This part closes the front of an oil-filled power pack, carries its gear pump inside and brings the pressure out. The can is 110 mm across with a 92 mm bore and six M5 threads on a 101 mm circle, the first 30° from the x axis. The pump is 42 mm square and lies on the can's axis. It has a 10 mm pilot 3 mm long, its inlet at x = −11 mm, its outlet at x = +11 mm and M5 screws at y = ±15 mm. It gives 1.5 L/min at 140 bar. A safety valve cartridge (M14 × 1.5, with a 10 mm nose) must open at 160 bar and spill back into the can. The suction strainer has a G1/8 thread and is 20 mm across. Two G1/8 pressure outlets are wanted outside. The can's oil is at the pressure of the surrounding sea water. Twelve caps a year.

External pipes between pump, strainer, safety valve and outlets would each add joints that can leak, so the cap is also the manifold. It is turned from aluminium 6061-T6, anodised, with a 24 mm flange. A 14 mm spigot centres it in the can and carries an O-ring groove.

The pump bolts to the spigot's face, its pilot in a 10 mm bore 4 mm deep. All cross drillings lie in one plane, 8 mm into the flange. One leads pressure to the safety valve, one joins strainer and inlet, and one feeds the second outlet. Their mouths are threaded M6 and M8 for plugs. Because the screws start at 30°, the drillings along x pass between them. The screws' 8.5 mm heads reach out to 109.5 mm across, so the chamfer round the flange's outer face is only 0.5 mm. The flat then runs out to 109 mm and seats all but the outermost 0.25 mm of each head; a 2 mm chamfer would end it at 106 mm and take about a quarter of each seat.

The valve's cavity stands 33 mm from the axis and goes right through, so its nose spills into the can. The strainer's port stands opposite, clear of the pump.

CAD program (build123d, mm):

```python
"""Pump cap."""

from collections import namedtuple
from math import cos, radians, sin, tan
from build123d import *

X, Y, Z = Vector(1, 0, 0), Vector(0, 1, 0), Vector(0, 0, 1)
SIDES = (1, -1)
BASE = (Align.CENTER, Align.CENTER, Align.MIN)
PLAY = 0.05  # off a shaft that runs or slides
LEAD = 0.5  # lead-in chamfer
LAND_LEAD = 0.4  # each side, at 30 degrees, where a cartridge's seal enters its land
M5 = (5, 0.8)
M6 = (6, 1)
M8 = (8, 1.25)
M14_FINE = (14, 1.5)
G18 = (9.728, 0.907)  # 1/8 BSP port, ISO 228
CLEAR = {3: 3.2, 4: 4.5, 5: 5.5, 6: 6.6, 8: 9, 10: 11}
PORT_DEPTH = 9.5
OILWAY, SUCTION_WAY = 4, 6
GROOVE = {2: (1.6, 2.65), 2.5: (2, 3.15), 3: (2.4, 4.15)}  # O-ring cord: depth and width of its groove, 20% squeeze
PP_D = 110
PP_SPIGOT_D, PP_SPIGOT_L, PP_PCD = 92, 14, 101
PP_FRONT_T = 24
PUMP_PORT = 11
PUMP_SCREW = 15
PUMP_PILOT = (10, 3)
RELIEF_X, SECOND_OUTLET, GALLERY_Z = 33, 24, 8  # in the front cap


def polar(r, angle):
    return r * cos(radians(angle)), r * sin(radians(angle))


def circle_of(pcd, count, start=0):
    return [polar(pcd / 2, start + 360 * k / count) for k in range(count)]


def at(point, z=Z, x=None):
    """A place whose z axis, and if given its x axis, point so."""
    return Location(Plane(origin=point, x_dir=x, z_dir=z))


Opening = namedtuple("Opening", "kind d at way depth through pitch run_out", defaults=(False, 0, 0))


def drilled(d, point, way, depth, through=False):
    return Opening("drill", d, Vector(point), way, depth, through)


def recessed(d, point, way, depth, through=False):
    return Opening("recess", d, Vector(point), way, depth, through)


def tapped(thread, point, way, depth, through=False, run_out=None):
    """run_out: how many pitches the drill goes past a blind thread."""
    return Opening("tap", thread[0], Vector(point), way, depth, through, thread[1], run_out or (3 if thread[0] < 12 else 2))


def port(point, way, oilway=0, d=OILWAY):
    """A 1/8 BSP port, and the oilway that goes on from it to that depth."""
    return [tapped(G18, point, way, PORT_DEPTH)] + [drilled(d, point, way, oilway)] * bool(oilway)


def cavity(thread, thread_depth, steps, point, way, through=False):
    """A cartridge's cavity: its thread and the (diameter, depth) of each step, of which all but the first are lands for seals."""
    lands = [Opening("land", d, Vector(point) + way * start, way, end - start, through) for (_, start), (d, end) in zip(steps, steps[1:])]
    return [tapped(thread, point, way, thread_depth), recessed(steps[0][0], point, way, steps[0][1]), *lands]


def tap_drill(hole):
    return round(hole.d - hole.pitch + 0.01, 1)


def pilot_depth(hole):
    return hole.depth + (0 if hole.through else hole.run_out * hole.pitch)


def drill(holes):
    """Cuts a table of holes in the part being built: tapped ones with their pilots, fits with their lead-ins."""
    for hole in holes:
        with Locations(at(hole.at, hole.way)):
            Cylinder(hole.d / 2, hole.depth, align=BASE, mode=Mode.SUBTRACT)
            if hole.kind == "tap" and not hole.through:
                Cylinder(tap_drill(hole) / 2, pilot_depth(hole), align=BASE, mode=Mode.SUBTRACT)
            if hole.kind in ("ream", "bore"):
                Cone(hole.d / 2 + LEAD, hole.d / 2 - LEAD, 2 * LEAD, align=BASE, mode=Mode.SUBTRACT)
            if hole.kind == "land":
                Cone(hole.d / 2 + LAND_LEAD, hole.d / 2 - LAND_LEAD, 2 * LAND_LEAD / tan(radians(30)), align=BASE, mode=Mode.SUBTRACT)


def plate_holes(kind, size, points, thickness):
    return [kind(size, (x, y, thickness), -Z, thickness, True) for x, y in points]


Profile = namedtuple("Profile", "outside inside")


def profile(outside, inside=None):
    """A half section about z, as (radius, z). Both sides are given rising, as (diameter, z) or (diameter, z, chamfer)."""
    inside = inside or [(0, outside[0][1]), (0, outside[-1][1])]
    loop = [*outside, *inside[::-1]]
    points = [Vector(p[0] / 2, p[1]) for p in loop]
    corners = [[here + (near - here).normalized() * p[2] for near in (points[k - 1], points[(k + 1) % len(loop)])] if len(p) > 2 else [here]
               for k, (p, here) in enumerate(zip(loop, points))]
    flat = lambda part: [(round(v.X, 4), round(v.Y, 4)) for corner in part for v in corner]
    return Profile(flat(corners[:len(outside)]), flat(corners[len(outside):])[::-1])


def groove(d, root, z, width):
    return [(d, z - width / 2), (root, z - width / 2), (root, z + width / 2), (d, z + width / 2)]


def ring_groove(seals, z, cord, d=None, inside=False):
    """The groove of an O-ring that seals on that diameter, cut in the diameter d."""
    depth, width = GROOVE[cord]
    return groove(d or seals, seals + 2 * depth * (1 if inside else -1), z, width)


def turn(section, mode=Mode.ADD):
    with BuildSketch(Plane.XZ) as half:
        Polygon(*dict.fromkeys([*section.outside, *section.inside[::-1]]), align=None)
    revolve(half.sketch, Axis.Z, mode=mode)


PP_SCREWS = circle_of(PP_PCD, 6, 30)
PP_RING_Z = 6
PUMP_SEAT = PUMP_PILOT[1] + 1 - PP_SPIGOT_L
PUMP_CAP = profile([(PP_SPIGOT_D - PLAY, -PP_SPIGOT_L, 1), *ring_groove(PP_SPIGOT_D, -PP_RING_Z, 2.5, PP_SPIGOT_D - PLAY), (PP_SPIGOT_D - PLAY, 0), (PP_D, 0, LEAD), (PP_D, PP_FRONT_T, LEAD)],  # a wider chamfer would cut into the screw heads' seats
                   [(PUMP_PILOT[0], -PP_SPIGOT_L, LEAD), (PUMP_PILOT[0], PUMP_SEAT), (0, PUMP_SEAT), (0, PP_FRONT_T)])
PP_OUTLETS = [(PUMP_PORT, 0), (PUMP_PORT, SECOND_OUTLET)]
PP_GALLERIES = [(M6, Vector(PP_D / 2, 0, GALLERY_Z), -X, PP_D / 2 - PUMP_PORT - 1),  # pressure to the relief valve
                (M6, Vector(-PP_D / 2, 0, GALLERY_Z), X, PP_D / 2 - PUMP_PORT - 1),  # strainer to the pump
                (M8, Vector(PUMP_PORT, PP_D / 2, GALLERY_Z), -Y, PP_D / 2 + 4)]  # pressure to the second outlet
RELIEF_CAVITY = ((12.5, 20), (10, PP_FRONT_T + PP_SPIGOT_L))
RELIEF_HOLES = cavity(M14_FINE, 11, RELIEF_CAVITY, (RELIEF_X, 0, PP_FRONT_T), -Z, True)
PUMP_CAP_HOLES = [*RELIEF_HOLES, *plate_holes(drilled, CLEAR[5], PP_SCREWS, PP_FRONT_T),
                  *(h for x, y in PP_OUTLETS for h in port((x, y, PP_FRONT_T), -Z, PP_FRONT_T - GALLERY_Z)),
                  *(drilled(5, (s * PUMP_PORT, 0, -PP_SPIGOT_L), Z, PP_SPIGOT_L + GALLERY_Z + 3) for s in SIDES),
                  *(tapped(M5, (0, s * PUMP_SCREW, -PP_SPIGOT_L), Z, 13) for s in SIDES), *port((-RELIEF_X, 0, -PP_SPIGOT_L), Z, PP_SPIGOT_L + GALLERY_Z, SUCTION_WAY),
                  *(h for plug, point, way, depth in PP_GALLERIES for h in (tapped(plug, point, way, plug[0] + 4.5), drilled(round(plug[0] - plug[1] + 0.01, 1), point, way, depth)))]
section = PUMP_CAP
holes = PUMP_CAP_HOLES

with BuildPart() as part:
    turn(section)
    drill(holes)

result = part.part
```
